Design the hand-turned ring that locks a plug-in drone arm to its socket.

Datum: the joint face, x outward, mm.
- Socket: aluminium, outside thread M60 × 1.5 behind the face. An O-ring round it at x = -11.25 stands 61 across and should be squeezed to 60.5, so that vibration doesn't loosen the ring.
- The body's plastic skin ends at x = -23.5.
- Arm flange: 57.5 across, from x = 0 to 2.5, with a 53.5 neck behind it up to x = 5. The ring pulls on the flange's back.
- Once free, the ring slides outward over the 50 mm arm, whose screw heads stand 1.65 proud.
- Load: 50 N m of bending at the joint.
- Tightened by bare or gloved hand, hundreds of times, in dust. 360 a year.

Bending tries to open the joint at one edge. Across a 57.5 mm flange, 50 N m is a pull of about 870 N, which five turns of thread, 7.5 mm long, carry easily. More turns would only slow the crew.

The lip is 2.5 mm thick with a bore of 53.8 mm. That clears the screw heads, at 50 + 3.3 = 53.3 mm, and still covers nearly 2 mm of the flange all round.

Behind the thread, a skirt of 60.5 mm bore runs over the O-ring and squeezes it. Its mouth opens to 62 mm with a taper, so that the ring isn't cut on the way in. The skirt ends at -23, just short of the skin.

The collar is turned from thick 6061-T6 tube, 65 mm across. Twenty-four milled flutes, 0.7 mm deep, give grip. Aluminium on aluminium galls, so it is hard anodised, thread included.

The part in build123d (millimetres):

```python
"""Collar."""

from build123d import *

SOCKET_SHOULDER = -14.5
COLLAR_THREAD, COLLAR_PITCH, COLLAR_TURNS = 60, 1.5, 5  # anodised on both sides, greased, and tightened by hand only
COLLAR_START, COLLAR_END, COLLAR_D, COLLAR_BORE, COLLAR_MOUTH_D = -23, 5, 65, 53.8, 62
FLUTES, FLUTE_D, FLUTE_DEPTH, FLUTE_START = 24, 6.35, 0.7, -18
FLANGE_T = 2.5


def turned(profile, axis=Axis.Z):
    """A body of revolution from (radius, place along the axis) points, about z or x."""
    with BuildPart(mode=Mode.PRIVATE) as body:
        with BuildSketch(Plane.XZ if axis == Axis.Z else Plane.XY):
            Polygon(*[p if axis == Axis.Z else p[::-1] for p in profile], align=None)
        revolve(axis=axis)
    return body.part


COLLAR_OUTSIDE = [(COLLAR_D / 2 - 0.5, COLLAR_START), (COLLAR_D / 2, COLLAR_START + 0.5), (COLLAR_D / 2, COLLAR_END - 1.5), (COLLAR_D / 2 - 1.5, COLLAR_END)]
COLLAR_SKIRT_D, COLLAR_THREAD_START, COLLAR_THREAD_END = COLLAR_THREAD + 0.5, -COLLAR_TURNS * COLLAR_PITCH, 0
COLLAR_MOUTH = [(COLLAR_MOUTH_D / 2, COLLAR_START), (COLLAR_MOUTH_D / 2, SOCKET_SHOULDER - 0.5), (COLLAR_SKIRT_D / 2, SOCKET_SHOULDER + 1.5)]
FLUTE_CIRCLE = COLLAR_D / 2 + FLUTE_D / 2 - FLUTE_DEPTH

skirt, thread = COLLAR_SKIRT_D / 2, COLLAR_THREAD / 2
body = turned([*COLLAR_OUTSIDE, (COLLAR_BORE / 2, COLLAR_END), (COLLAR_BORE / 2, FLANGE_T), (skirt, FLANGE_T), (skirt, COLLAR_THREAD_END),
               (thread, COLLAR_THREAD_END), (thread, COLLAR_THREAD_START), (skirt, COLLAR_THREAD_START), *COLLAR_MOUTH[::-1]], Axis.X)
with BuildPart() as collar:
    add(body)
    with BuildSketch(Plane.YZ.offset(FLUTE_START)):
        with PolarLocations(FLUTE_CIRCLE, FLUTES):
            Circle(FLUTE_D / 2)
    extrude(amount=COLLAR_END - COLLAR_START, mode=Mode.SUBTRACT)

result = collar.part
```
